When a robot's tool shaft overruns at the top of its stroke, something on the shaft must meet a urethane sleeve and end the movement.

Datum: lower wall of a groove in the 20 mm shaft; z up; mm.
- The groove, 19 across and 1.3 wide, takes a DIN 471 ring, 1.2 thick, whose lugs reach 27 across.
- At the top of the working stroke the sleeve's face is at z 17. The stop must stay 5 short of it there.
- The sleeve is 34 outside and 22 inside, and stands in a fixed mouth 40 across, flush with its rim. The stop follows the sleeve in as it is squeezed, about 5.5 deep, and may touch no metal.
- Worst blow: 5.6 kN.
- The tool's holder begins at z -2.
- It must not rattle or creep up the shaft, and must come off with hand tools. One per robot, 200 a year.

Friction alone should not hold 5.6 kN, so the blow goes into the retaining ring and a clamp screw only keeps the collar seated on it. A recess in the underside, 29 mm across and 1.2 mm deep, hides the ring with its lugs. The collar presses on roughly 100 mm² of it, lugs not counted: 56 MPa, little for 6061-T6.

I turn it to 39 mm, which leaves 0.5 mm all round in the mouth and covers the whole sleeve. It is 12 mm thick, which sets its top face at z 12, the wanted 5 mm below the sleeve.

One slit, 1.5 mm wide, lets an M4 screw close the 20 mm bore on the shaft. The screw lies 14.5 mm from the axis with its head sunk in a slot. The head's far corner is then at most 19.7 mm out, so it too enters the 20 mm radius of the mouth.

The part in CadQuery (millimetres):

```python
"""Stop collar. It stands on a circlip, which takes the up stop's blow; its clamp screw keeps it there."""

import cadquery as cq

CLEARANCE = {3: 3.4, 4: 4.5, 5: 5.5, 6: 6.6, 8: 9}
COUNTERBORE = {3: 6, 4: 8, 5: 10, 6: 11, 8: 14}
LEAD_IN = 0.5

SHAFT_D = 20
COLLAR_D, COLLAR_T, COLLAR_SLIT, COLLAR_SCREW_X, COLLAR_SEAT = 39, 12, 1.5, 14.5, 4  # the screw's head passes the mouth round the sleeve
CIRCLIP_ROOM = 29
EXTERNAL_CIRCLIP_T = 1.2  # ring thickness


def clamp_collar(bore):
    collar = (
        cq.Workplane("XY")
        .circle(COLLAR_D / 2)
        .circle(bore / 2)
        .extrude(COLLAR_T)
        .edges("%CIRCLE")
        .chamfer(LEAD_IN)
    )
    slit = cq.Workplane("XY").box(COLLAR_D, COLLAR_SLIT, COLLAR_T, centered=(False, True, False))
    seat = (  # seat of the clamp screw
        cq.Workplane("XZ", origin=(COLLAR_SCREW_X + 5, COLLAR_SEAT, COLLAR_T / 2))
        .slot2D(10 + COUNTERBORE[4], COUNTERBORE[4])
        .extrude(-COLLAR_D)
    )
    screw = cq.Workplane("XZ", origin=(COLLAR_SCREW_X, 0, COLLAR_T / 2))
    clearance = screw.circle(CLEARANCE[4] / 2).extrude(-COLLAR_D)
    thread = screw.circle(4 / 2).extrude(COLLAR_D)
    return collar.cut(slit).cut(seat).cut(clearance).cut(thread)


circlip_room = cq.Workplane("XY").circle(CIRCLIP_ROOM / 2).extrude(EXTERNAL_CIRCLIP_T)

result = clamp_collar(SHAFT_D).cut(circlip_room)
```
